A robot's suction cup turns on this shaft, which also brings it the vacuum. Distances in mm from the reducer's output face, toward the cup.

- Reducer output: pilot 45, standing out 3, eight M3 on a 34 circle, and a 4 mm dowel on the same circle that only sets the angle. The reducer's input shaft, 18 across, spins in the middle and stands 1 past the output face.
- Two lip seals for a 25 mm shaft, at 95 to 102 and 113 to 120. Vacuum arrives between them at 107.5, through a fixed sleeve.
- Ball bearing 25 x 47 x 12, at 121 to 133.
- Cup holder: 25 mm bore from 138 to 154, then a 6 mm floor with a 7 mm air hole and four M4 clearance holes on a 16.5 circle; to be joined airtight.
- Cup lip at 209: 100 N in any direction. Torque 18 N m at peak.
- Frequent turning, up to a full turn each way; the drawn-in air can be damp and dusty.
- 60 a year.

Damp air and running seals call for a shaft that does not rust, and 303 stainless turns freely. It is turned from bar against a centre.

But 303 is soft, about 200 HB, where lip seals want 45 HRC, and 55 in dust. On bare 303, dust under the lips would wear grooves into the shaft and let air in. So the 25.01 diameter is hard-chromed, to about 900 HV against the 600 of 55 HRC, with all else masked. It is turned to 24.91 first, which leaves 0.05 of chrome after grinding, and at no point less than 0.03. The edges of the cross hole are rounded by 0.5 before plating: on a sharp edge chrome builds up and chips, and the upper seal's lip slides over the hole when the sleeve goes on.

A flange of 50 x 6 has a 2.5 mm rim that fits over the reducer's pilot. The dowel gets a radial slot, so it sets the angle without fighting the pilot.

One diameter, ground to 25.01, serves both seals and gives the bearing its press fit. Below it the shaft drops to 24.96, so the holder slides on. A groove 2.5 wide takes an O-ring, and four M4 in the end hold the cup holder.

A 7 mm bore runs from the cup's end to just past a 5 mm cross hole at 107.5; the rest stays solid, so nothing leaks toward the reducer. A side pull of 100 N bends the shaft with 8.2 N m at the bearing and 6.7 N m at the thinner O-ring groove, about 5 and 7 MPa.

CAD program (build123d, mm):

```python
"""Vacuum spindle. The reducer's output face lies at z = 27, and the cup toward -z."""

import math
from collections import namedtuple
from build123d import *

DOWN = (Align.CENTER, Align.CENTER, Align.MAX)


def polar(r, angle, centre=(0, 0)):
    return centre[0] + r * math.cos(math.radians(angle)), centre[1] + r * math.sin(math.radians(angle))


def ring(pcd, count, start=0, centre=(0, 0)):
    return [polar(pcd / 2, start + 360 * k / count, centre) for k in range(count)]


def lean(height, degrees=1.5):
    """How far a drafted wall leans over its height."""
    return height * math.tan(math.radians(degrees))


Thread = namedtuple("Thread", "pitch clear head key sink")  # ISO 4762 heads, ISO 273 holes, counterbores
M = {2.5: Thread(0.45, 2.9, 4.5, 2, 5), 3: Thread(0.5, 3.4, 5.5, 2.5, 6), 4: Thread(0.7, 4.5, 7, 3, 7.5), 5: Thread(0.8, 5.5, 8.5, 4, 9.5),
     6: Thread(1, 6.6, 10, 5, 11), 8: Thread(1.25, 9, 13, 6, 15), 10: Thread(1.5, 11, 16, 8, 22), 12: Thread(1.75, 13.5, 18, 10, 20), 16: Thread(2, 17.5, 24, 14, 26)}
LEAD_IN = 0.5
PLAY = 0.04  # a turned spigot is this much under its bore
DOWEL_SLIP = 0.03
DOWEL_SLOT = 2
REGISTER = 2.5  # depth of the recess that centres a link on a reducer's output
Reducer = namedtuple("Reducer", "size ratio rated od flange pcd n m body depth out_z in_z bore shaft out_d out_pcd out_n out_m in_d in_pcd in_m pin pin_pcd back_pcd grams")
R14 = Reducer(14, 50, 5.4, 74, 7, 64, 8, 3, 54, 26, 19, -32.5, 14, 18, 45, 34, 8, 3, 27, 20.5, 3, 4, 34, None, (483, 142, 74))
Bearing = namedtuple("Bearing", "code bore od width")
B6005 = Bearing("6005", 25, 47, 12)


def sleeve_bore(r):
    """Diameter of the recess that clears the reducer's input shaft."""
    return r.shaft + 2


CUBE_TOP = 46
J5_FACE = CUBE_TOP - R14.out_z
SPINDLE_FLANGE, SPINDLE_FLANGE_T, SPINDLE_END, SPINDLE_BORE, SPINDLE_SCREWS = 50, 6, -127, 7, ring(16.5, 4, 45)
SPINDLE_RING_Z, SPINDLE_GROOVE = -115, (21.9, 2.5)  # for an O-ring 21 x 2, beyond the ends of the screw holes
UNION_PORT_Z = -80.5
PORT_ROUND = 0.5  # at the mouths of the cross hole, for the chrome and for the seal's lip that slides over them
HOLDER_TOP = -111


def turned(*profile, mode=Mode.ADD):
    """Revolves a profile of (radius, height) about z."""
    with BuildSketch(Plane.XZ) as section:
        Polygon(*profile, align=None)
    revolve(section.sketch, axis=Axis.Z, mode=mode)


def on(points, z, way=-1):
    """Places at height z whose own -z points into the material: down, or up if way is 1."""
    return Locations(*[Location((x, y, z), (180 if way > 0 else 0, 0, 0)) for x, y in points])


def drilled(points, z, d, depth, way=-1):
    with on(points, z, way):
        Cylinder(d / 2, depth, align=DOWN, mode=Mode.SUBTRACT)


def tapped(points, z, m, depth, way=-1):
    """Blind threads; the tap drill goes two pitches deeper."""
    drilled(points, z, m, depth, way)
    drilled(points, z, m - M[m].pitch, depth + 2 * M[m].pitch, way)


def clocking_slot(point, d, z, depth, way):
    """A slot that points at the axis: the register centres a link on its reducer, and the output's dowel only clocks it."""
    slot = sketch_of(SlotCenterToCenter, DOWEL_SLOT, d + DOWEL_SLIP, math.degrees(math.atan2(point[1], point[0])))
    slab(Pos(*point) * slot, z, z + way * depth, mode=Mode.SUBTRACT)


def slab(sketch, z0, z1, taper=0, mode=Mode.ADD):
    """A sketch extruded from z0 to z1; with a taper it narrows toward z1."""
    solid = extrude(sketch, amount=abs(z1 - z0), dir=(0, 0, 1), taper=taper, mode=Mode.PRIVATE)
    add(Pos(0, 0, z0) * (solid if z1 > z0 else solid.mirror(Plane.XY)), mode=mode)


def sketch_of(shape, *sizes):
    with BuildSketch(mode=Mode.PRIVATE) as sketch:
        shape(*sizes)
    return sketch.sketch


def output_pin(r, angle=0):
    """The dowel that clocks a link on a reducer's output, half way between two of its screws."""
    return polar(r.pin_pcd / 2, angle + 180 / r.out_n)


def output_bolts(r, angle=0):
    return ring(r.out_pcd, r.out_n, angle)


SPINDLE_CENTRE = 7  # depth of the 60 degree centre
SPINDLE_PIN = output_pin(R14, -45)
SPINDLE_R, SPINDLE_SEAT, SPINDLE_TAP, SPINDLE_HOLLOW = (B6005.bore - PLAY) / 2, (B6005.bore + 0.01) / 2, 7.5, UNION_PORT_Z + 4  # the seat is drawn over its hard chrome, which is at least 0.03 thick after grinding


def spindle_profile():
    r, flange, (groove, width), under = SPINDLE_R, SPINDLE_FLANGE / 2, SPINDLE_GROOVE, J5_FACE - SPINDLE_FLANGE_T
    return [(0, SPINDLE_END + SPINDLE_CENTRE), (lean(SPINDLE_CENTRE, 30), SPINDLE_END), (r - 0.8, SPINDLE_END), (r, SPINDLE_END + 2), (r, SPINDLE_RING_Z - width / 2), (groove / 2, SPINDLE_RING_Z - width / 2),
            (groove / 2, SPINDLE_RING_Z + width / 2), (r, SPINDLE_RING_Z + width / 2), (r, HOLDER_TOP + 1), (SPINDLE_SEAT, HOLDER_TOP + 2), (SPINDLE_SEAT, under), (flange, under), (flange, J5_FACE + REGISTER),
            (R14.out_d / 2 + LEAD_IN, J5_FACE + REGISTER), (R14.out_d / 2, J5_FACE + REGISTER - LEAD_IN), (R14.out_d / 2, J5_FACE),
            (sleeve_bore(R14) / 2, J5_FACE), (sleeve_bore(R14) / 2, J5_FACE - 2), (0, J5_FACE - 2)]


with BuildPart() as spindle:
    turned(*spindle_profile())
    drilled([(0, 0)], SPINDLE_END, SPINDLE_BORE, SPINDLE_HOLLOW - SPINDLE_END, 1)
    with Locations((0, 0, UNION_PORT_Z)):
        Cylinder(2.5, SPINDLE_FLANGE, rotation=(90, 0, 0), mode=Mode.SUBTRACT)
    fillet([edge for edge in spindle.edges() if all(abs((edge @ t).Y) > SPINDLE_R - 1 and abs((edge @ t).Z - UNION_PORT_Z) < 3 for t in (0, 1))], PORT_ROUND)
    drilled(output_bolts(R14), J5_FACE, M[3].clear, SPINDLE_FLANGE_T)
    clocking_slot(SPINDLE_PIN, R14.pin, J5_FACE, SPINDLE_FLANGE_T, -1)
    tapped(SPINDLE_SCREWS, SPINDLE_END, 4, SPINDLE_TAP, 1)

result = spindle.part
```
